At the rear of a servo motor, a 25 × 52 × 15 bearing must float under 610 N of radial load, pushed forward by a 2 mm high wave spring with 163 N. Take the housing's rear end as datum. The bearing reaches from 12.5 mm ahead of it to 2.5 mm behind. The housing's bore is 133 mm for the first 6.5 mm, then 130 mm, with a notch 3.2 mm wide and 5.5 mm deep at 60° for clocking. Potted coils begin 14.5 mm ahead; the encoder's body begins 10.5 mm behind. A connector of 31.5 × 12 mm passes through, from x = −19 to 12.5 and centred on y = −48.5 mm. The encoder's arm needs M3 threads at x = ±39 mm, and an M4 earth screw is wanted. Two 4 mm dowels on a 120 mm circle, at 35 and 215°, locate the cover. The joint keeps water out, and service must be able to withdraw the part. Build rate: 3,000 a year.

Die cast A380 gives the ribs, pads and window in one shot; rim and bearing seat are then turned in one chucking so that they run true.

The rim is 133.1 mm, a press fit of 0.1 mm. The O-ring sits ahead of it on a 129.9 mm step, so it seals in the 130 mm bore and never crosses the notch. It seals this joint alone: the window stays open round the connector, so the cover's gasket on the housing's end must keep water out of the motor. A 3 mm radial pin enters the notch.

The bearing seat is 18 mm deep in a 62 mm hub, which leaves a 5 mm wall and room for the spring. An O-ring groove in the seat keeps the floating ring from creeping.

The web is 4 mm thick with five ribs. The window clears the connector by 1.5 mm all round. Two M5 threads on a 96 mm circle take a puller.

The part in build123d (millimetres):

```python
"""Rear shield. z = 0 is its rear face, 0.5 mm ahead of the housing's rear end, and +Z points forward into the motor.

HOUSING_END_Z, SHIELD_Z and REAR_BEARING_Z are measured from the face of the motor's front flange.
"""

from functools import cache
from math import cos, radians, sin, tan
from build123d import *

STOCK = 0.6  # left on castings where they are machined
CORE_DRAFT = 2
SHIELD_PRESS = 0.1
ORING_GROOVE_W = 2.7
ORING_GROOVE_DEPTH = 1.6
FLANGE_T = 18
RIB_T = 3
HOUSING_L = 182.5
STATOR_BORE = 130
SHIELD_BORE = 133
NOTCH_ANGLE = 60
HOUSING_END_Z = -FLANGE_T - HOUSING_L
HEADER_Y = -48.5
HEADER_X = (-19, 12.5)
HEADER_W = 12
REAR_BEARING, REAR_BEARING_Z = (25, 52, 15), -203  # 6205
SHIELD_SINK = 0.5  # below the housing's end, so that the cover's gasket bears on the housing alone
SHIELD_Z = HOUSING_END_Z + SHIELD_SINK
SHIELD_SEAT_L, SHIELD_RIM_L, SHIELD_RIM_ID, SHIELD_STEP_PLAY, SHIELD_ORING_AT = 6, 12.5, 122, 0.1, 9.3
SHIELD_WEB_T, SHIELD_HUB_D, SHIELD_HUB_L, SHIELD_BOSS_L, SHIELD_HOLE_D = 4, 62, 13, 8.5, 36
CREEP_RING_AT = 4.5  # an O-ring in the seat keeps the floating ring from creeping
SPRING_GAP = 2
SEAT_FLOOR = REAR_BEARING_Z - SPRING_GAP - SHIELD_Z
SHIELD_RIB_ANGLES, SHIELD_RIB_H, SHIELD_PAD_D, SHIELD_PAD_H = (35, 90, 145, 215, 325), 9, 9, 8
WINDOW_PLAY = 1.5  # round the stator's header
ARM_SCREW_X, EARTH_R, EARTH_ANGLE = 39, 48, 235
PULLER_R, PULLER_ANGLES = 48, (145, 325)  # M5 threads by which the shield is drawn out
DOWEL_R = 60
DOWEL_ANGLES = (35, 215)
DOWEL_D = 4
CLOCK_PIN_D, CLOCK_PIN_L, CLOCK_PIN_R, CLOCK_PIN_AT = 3, 8, 61.5, 3
UP = (Align.CENTER, Align.CENTER, Align.MIN)
CUT = Mode.SUBTRACT


def polar(r, angle):
    return r * cos(radians(angle)), r * sin(radians(angle))


def lean(depth, angle=CORE_DRAFT):
    """What a drafted wall gains over its depth."""
    return abs(depth) * tan(radians(angle))


def outline(corners, plane=Plane.XY):
    """A sketch through corners (x, y) or (x, y, radius)."""
    area = sum(a[0] * b[1] - a[1] * b[0] for a, b in zip(corners, corners[1:] + corners[:1]))
    with BuildSketch() as sketch:
        Polygon(*[c[:2] for c in (corners if area > 0 else corners[::-1])], align=None)
        for x, y, *radius in corners:
            if radius:
                fillet(sketch.vertices().sort_by_distance((x, y, 0))[0], radius[0])
    return plane * sketch.sketch


def half_section(corners):
    """A sketch of (radius, z) corners, to be revolved about Z."""
    return outline(corners, Plane.XZ)


def groove(radius, middle):
    """Corners of an O-ring groove in a pilot, toward -Z."""
    root, half = radius - ORING_GROOVE_DEPTH, ORING_GROOVE_W / 2
    return [(radius, middle + half), (root, middle + half), (root, middle - half), (radius, middle - half)]


DOWELS = [polar(DOWEL_R, a) for a in DOWEL_ANGLES]
ARM_SCREWS = [(ARM_SCREW_X, 0), (-ARM_SCREW_X, 0)]
EARTH_SCREW = polar(EARTH_R, EARTH_ANGLE)
PULLER_HOLES = [polar(PULLER_R, a) for a in PULLER_ANGLES]
RIM_R, REAR_SEAT_R = (SHIELD_BORE + SHIELD_PRESS) / 2, REAR_BEARING[1] / 2
STEP_R = (STATOR_BORE - SHIELD_STEP_PLAY) / 2  # carries the O-ring, which so passes neither the press seat nor its notch
RIM_PROFILE = [(STEP_R - 0.5, SHIELD_RIM_L), (STEP_R, SHIELD_RIM_L - 0.5), (STEP_R, SHIELD_SEAT_L), (RIM_R - 0.3, SHIELD_SEAT_L), (RIM_R, SHIELD_SEAT_L - 0.5), (RIM_R, 0)]
CLOCK_PIN = Location(Plane((*polar(CLOCK_PIN_R, NOTCH_ANGLE), CLOCK_PIN_AT), z_dir=polar(1, NOTCH_ANGLE)))
REAR_SEAT_PROFILE = [(REAR_SEAT_R + 0.5, SHIELD_HUB_L), (REAR_SEAT_R, SHIELD_HUB_L - 1), (REAR_SEAT_R, SEAT_FLOOR), (SHIELD_HOLE_D / 2, SEAT_FLOOR), (SHIELD_HOLE_D / 2, -SHIELD_BOSS_L)]
SHIELD_BOSS_PROFILE = [(SHIELD_HUB_D / 2 - 0.5, -SHIELD_BOSS_L), (SHIELD_HUB_D / 2, 0.5 - SHIELD_BOSS_L), (SHIELD_HUB_D / 2, 0), (RIM_R + 2, 0)]


@cache
def shield_casting():
    hub, boss, rim, hub_r = SHIELD_HUB_L + STOCK, -SHIELD_BOSS_L - STOCK, SHIELD_RIM_L + STOCK, SHIELD_HUB_D / 2
    hole, seat, step = SHIELD_HOLE_D / 2 - STOCK, REAR_SEAT_R - STOCK, SHIELD_SEAT_L + STOCK
    with BuildPart() as shield:
        revolve(half_section([
            (hole - lean(4, 3), boss), (hub_r + STOCK, boss), (hub_r + STOCK + lean(boss), -STOCK), (RIM_R + STOCK + lean(step), -STOCK), (RIM_R + STOCK, step),
            (STEP_R + STOCK + lean(rim - step), step), (STEP_R + STOCK, rim),
            (SHIELD_RIM_ID / 2, rim), (SHIELD_RIM_ID / 2 - lean(rim - SHIELD_WEB_T, 4), SHIELD_WEB_T, 1.5), (hub_r + lean(hub - SHIELD_WEB_T), SHIELD_WEB_T, 1.5),
            (hub_r, hub), (seat, hub), (seat - lean(hub - SEAT_FLOOR), SEAT_FLOOR + STOCK), (hole, SEAT_FLOOR + STOCK)]), Axis.Z)
        with BuildSketch(Plane.XY.offset(SHIELD_WEB_T - 1)):
            with Locations([Location(polar((hub_r + SHIELD_RIM_ID / 2) / 2, a), a) for a in SHIELD_RIB_ANGLES]):
                Rectangle(SHIELD_RIM_ID / 2 - hub_r + 4, RIB_T + 0.5)
        extrude(amount=SHIELD_RIB_H - SHIELD_WEB_T + 1, taper=3)
        with BuildSketch(Plane.XY.offset(SHIELD_WEB_T - 1)):
            with Locations(ARM_SCREWS + DOWELS + PULLER_HOLES + [EARTH_SCREW]):
                Circle(SHIELD_PAD_D / 2)
        extrude(amount=SHIELD_PAD_H - SHIELD_WEB_T + 1, taper=3)
        with BuildSketch(Plane.XY.offset(SHIELD_WEB_T)):  # window for the stator's header
            with Locations((sum(HEADER_X) / 2, HEADER_Y)):
                RectangleRounded(HEADER_X[1] - HEADER_X[0] + 2 * WINDOW_PLAY + 0.8, HEADER_W + 2 * WINDOW_PLAY + 0.8, 3)
        extrude(amount=-SHIELD_WEB_T - STOCK, taper=5, mode=CUT)
    return shield.part


@cache
def make_rear_shield():
    far, top, bottom = RIM_R + 2, SHIELD_HUB_L + 2, -SHIELD_BOSS_L - 2
    with BuildPart() as shield:
        add(shield_casting())
        revolve(half_section([(0, top), (SHIELD_HUB_D / 2 + 1, top), (SHIELD_HUB_D / 2 + 1, SHIELD_HUB_L), *REAR_SEAT_PROFILE, *SHIELD_BOSS_PROFILE, (far, bottom), (0, bottom)]), Axis.Z, mode=CUT)
        revolve(half_section([(SHIELD_RIM_ID / 2 - 1, top), (SHIELD_RIM_ID / 2 - 1, SHIELD_RIM_L), *RIM_PROFILE[:2], *groove(STEP_R, SHIELD_ORING_AT), *RIM_PROFILE[2:], (far, 0), (far, top)]), Axis.Z, mode=CUT)
        revolve(half_section(groove(REAR_SEAT_R + ORING_GROOVE_DEPTH, CREEP_RING_AT)), Axis.Z, mode=CUT)
        with Locations(CLOCK_PIN):
            Cylinder(CLOCK_PIN_D / 2, CLOCK_PIN_L, align=UP, mode=CUT)
        with Locations(PULLER_HOLES):
            Hole(5 / 2)
        with Locations(ARM_SCREWS):
            Hole(3 / 2)
        with Locations(EARTH_SCREW):
            Hole(4 / 2)
        with Locations(DOWELS):
            Hole(DOWEL_D / 2)
    return shield.part


result = make_rear_shield()
```
